- Carries the upright gearbox that slews a robot's column, and lets the fitter set the tooth backlash.
- Datum: the gearbox axis, with x pointing away from the slew axis. The plate lies on a flat, 25 mm steel turntable with a 110 mm hole for the pinion.
- Gearbox: 142 mm square flange, spigot 130 mm and 4 mm high, four M10 threads 22 deep on a 165 mm circle at 45°.
- The pinion, 100 mm over its teeth, must lift out upward with the gearbox. Backlash adjustment needs about 0.2 mm either way along x.
- Load: 8.3 kN sideways at the teeth, 68 mm below the gearbox flange, with 350 N m of torque.
- Room: x from −75 (column) to 95 (bolt heads); y within ±95 (gussets).
- Quantity: 60 a year.

Backlash is set by swinging the plate. A 10 mm dowel hole at (0, −80) is the pivot. Four M10 screws at (±55, ±80) pass through 11 mm holes, and the far pair allows 0.5 mm at 169 mm from the dowel. The gearbox axis, 80 mm from it, then moves 0.24 mm either way.

The plate is 12 mm S235, laser-cut to 152 × 184 mm, which leaves 3 mm to column and gussets. The 130 mm seat and the dowel hole are milled in one set-up, because their distance guides the swing.

The gearbox's screws come from below and are countersunk, so the plate lies flat on the turntable. With the four outer screws out, gearbox, plate and pinion rise together.

The tooth force acts 68 − 12 = 56 mm below the plate's underside, and tips the plate with 8.3 × 56 = 465 N m. Over 160 mm between screw rows that is 1.5 kN a screw, far below an M10's preload.

The part in CadQuery (millimetres):

```python
"""Drive plate. Carries the slew's gearbox, and is screwed to the turntable from above."""

import cadquery as cq

LEAD_IN = 0.5
SLIP = 0.02
CLEAR = {3: 3.4, 4: 4.5, 5: 5.5, 6: 6.6, 8: 9, 10: 11, 12: 13.5, 16: 17.5}

PLANET_PILOT = 130
PLANET_BOLTS = 165, 4, 45  # pitch circle, count, start angle
DRIVE_PLATE, DRIVE_PLATE_T = ((-72, 80), (-92, 92)), 12
DRIVE_SCREWS = [(x, y) for x in (-55, 55) for y in (-80, 80)]
DRIVE_DOWEL, FRAME_DOWEL = [(0, -80)], 10  # the plate swings about its dowel to set the backlash

t = DRIVE_PLATE_T
(x0, x1), (y0, y1) = DRIVE_PLATE
bolt_circle, bolt_count, bolt_start = PLANET_BOLTS

plate = (
    cq.Workplane("XY")
    .moveTo((x0 + x1) / 2, (y0 + y1) / 2)
    .rect(x1 - x0, y1 - y0)
    .extrude(t)
    .edges("|Z")
    .fillet(6)
)

# gearbox pilot, with its lead-in on top
plate = (
    plate.faces(">Z")
    .workplane(origin=(0, 0, 0))
    .cskHole(PLANET_PILOT, PLANET_PILOT + 2 * LEAD_IN, 90)
)

# gearbox bolts, countersunk from below for ISO 10642 heads
plate = (
    plate.faces("<Z")
    .workplane(origin=(0, 0, 0))
    .polarArray(bolt_circle / 2, bolt_start, 360, bolt_count)
    .cskHole(CLEAR[10], 2.24 * 10, 90)
)

# turntable screws and dowel
plate = (
    plate.faces(">Z")
    .workplane(origin=(0, 0, 0))
    .pushPoints(DRIVE_SCREWS)
    .hole(CLEAR[10])
    .pushPoints(DRIVE_DOWEL)
    .hole(FRAME_DOWEL + SLIP)
)

result = plate
```
